- Cuts the beam of a slotted light sensor when the carriage of a linear stage reaches home.
- Datum: the carriage's side at its motor-end face, level with two M2 threads. These lie 2.2 and 8.2 along the carriage and are 3.9 deep; the screws are M2 x 4.
- Sensor: a fixed body from 1.2 to 7.2 out from the carriage's side, its top 3.8 below the threads. Its slot is 6 high, from 7.5 to 13.5 below them, and open toward the carriage.
- Beam: upright across the slot, 4.2 out. At home it must be cut 3.0 along from the end face.
- The carriage can run 2.7 mm past home. The slot's closed end is then 1.3 along from the end face.
- No load but its own weight. It must block light.
- 2,000 a year.

The flag has to pass between carriage and sensor, where there is 1.2 mm. Sheet of 0.8 leaves 0.4 free, and steel is stiff enough at that. I laser cut it from DC01, bend it once and blacken it, so that it doesn't reflect the beam.

A plate 10.4 x 5.6 takes the two screws. From it a leg, 3 to 9 along the carriage, drops past the sensor's upper jaw and turns outward into the slot. The vane lies 9.6 to 10.4 below the screws, with 2.1 above it and 3.1 below.

The edge that cuts the beam is straight and stands 3.0 from the end face, as asked. At the hard stop it is still 1.7 from the slot's closed end. The vane reaches 5.2 out, 1.0 past the beam's middle. Its other edge sets no position and may taper, but it has to keep the beam cut as far as the hard stop. There the beam stands 5.7 along from the end face, and the vane covers its middle line up to 6.8.

CAD program (OpenSCAD, mm):

```openscad
// Flag. Origin: on the carriage's side at its motor-end face, level with the screws; x along the carriage, y down, z outward.

$fn = 96;

CLEARANCE = 2.4;  // M2, ISO 273 medium
FLAG_T = 0.8;
FLAG_BEND_R = 0.8;
FLAG_CORNER = 0.6;
FLAG_L = 10.4;  // the plate under its screws
FLAG_H = 5.6;
FLAG_SCREWS = [2.2, 8.2];
FLAG_LEG = [3, 9];  // the leg's two edges; the vane tapers to FLAG_TIP
FLAG_TIP = 6;
FLAG_LOW = 10.4;  // the vane's underside below the screws, and its tip from the carriage
FLAG_REACH = 5.2;

bend = FLAG_BEND_R + FLAG_T;
leg_w = FLAG_LEG[1] - FLAG_LEG[0];
eps = 0.01;

module outline() {
    translate([0, -FLAG_H / 2])
        square([FLAG_L, FLAG_H]);
    translate([FLAG_LEG[0], 0])
        square([leg_w, FLAG_LOW]);
}

module plate() {
    linear_extrude(FLAG_T)
        difference() {
            // the leg is cut square where the bend begins
            intersection() {
                offset(r = FLAG_CORNER) offset(delta = -FLAG_CORNER)
                    offset(r = -FLAG_CORNER) offset(delta = FLAG_CORNER)
                        outline();
                translate([-eps, -FLAG_H])
                    square([FLAG_L + 2 * eps, FLAG_H + FLAG_LOW - bend]);
            }
            for (x = FLAG_SCREWS)
                translate([x, 0])
                    circle(d = CLEARANCE);
        }
}

// the inside of the bend, drawn in y and z and shrunk to the bend's axis
module bend_core() {
    translate([0, bend])
        square([FLAG_LOW - bend, FLAG_REACH]);
}

module vane() {
    intersection() {
        rotate([90, 0, 90])
            linear_extrude(FLAG_L)
                difference() {
                    offset(r = bend) bend_core();
                    offset(r = FLAG_BEND_R) bend_core();
                }
        translate([0, FLAG_LOW + eps, 0])
            rotate([90, 0, 0])
                linear_extrude(bend + 2 * eps)
                    polygon([
                        [FLAG_LEG[0], -eps],
                        [FLAG_LEG[1], -eps],
                        [FLAG_LEG[1], bend],
                        [FLAG_TIP, FLAG_REACH],
                        [FLAG_LEG[0], FLAG_REACH]
                    ]);
    }
}

union() {
    plate();
    vane();
}
```
